A smoothing choke in a motor drive's DC link needs the three-legged half of its magnetic core. A straight I core closes the circuit across a spacer.

- Datum: centre of the coil bobbin's lower end face; x across, z up along the bore.
- Bobbin: bore 36.4 mm square and 53.4 mm long; cheeks 70.4 mm square.
- Spacer: all three legs end against it at z = 54.
- Frame: two posts for M5 screws at x = ±45, z = -9. Their tips lie 18 mm in front of the bore's axis.
- Room: 140 mm across, centred, and down to z = -24.
- Duty: 42 turns, 0.9 mH; direct current with 300 Hz ripple. Peaks reach an estimated 112 A in overload.
- Cooling air arrives at about 60 °C.
- 20,000 a year. The I core should come from the same stock with little waste.

The bobbin sets the tongue: 36 mm wide in a 36 mm stack, with 0.2 mm of play a side. At the overload peak the flux density would be 0.9 mH x 112 A / (42 x 36 x 36 mm²) = 1.85 T. That is the edge of saturation, so the overload must be tested.

Each outer leg and the yoke carry half the tongue's flux, so they are 18 mm wide. The windows are 18 x 54 mm, which leaves the cheeks 0.8 mm at each side and the bobbin 0.6 mm in length.

The core is a stack of stamped 0.5 mm sheets, interlocked in the die, because the 300 Hz ripple would drive eddy currents through solid steel. Two E sheets punched leg to leg free two strips of 18 x 108 mm from their windows, and these become the I sheets.

The 5.5 mm screw holes sit in the lower corners. The narrowest way across runs from the inner corner to the hole, 10 mm, and on to the nearest outer edge, 6.2 mm. So 16.2 mm of steel remains, 10% less than in the leg. At the overload peak the flux density there would be 1.85 x 18 / 16.2 = 2.06 T: these corners saturate before the legs, and the overload test must take them in.

The model, in build123d:

```python
"""Choke E core. Like the I core, a stack of 0.5 sheets that is drawn as one block.
It is drawn lying down: y runs up along the bore from the yoke's lower edge, 18 below the brief's datum; z runs through the stack toward the front, from the bore's axis"""

from build123d import *

SIDES = (-1, 1)
CLEAR = {3: 3.4, 4: 4.5, 5: 5.5}
EI, EI_STACK, EI_GAP = 108, 36, 4.5
TONGUE, LEG, WINDOW = EI / 3, EI / 6, EI / 2
CHOKE_HOLES = [(s * (EI - LEG) / 2, v) for s in SIDES for v in (LEG / 2, LEG + WINDOW + EI_GAP + LEG / 2)]

with BuildPart() as core:
    with BuildSketch():
        Rectangle(EI, LEG + WINDOW, align=(Align.CENTER, Align.MIN))
        with Locations(*[(s * (TONGUE + LEG) / 2, LEG + WINDOW / 2) for s in SIDES]):
            Rectangle(LEG, WINDOW, mode=Mode.SUBTRACT)
        with Locations(*CHOKE_HOLES[::2]):
            Circle(CLEAR[5] / 2, mode=Mode.SUBTRACT)
    extrude(amount=EI_STACK / 2, both=True)

result = core.part
```
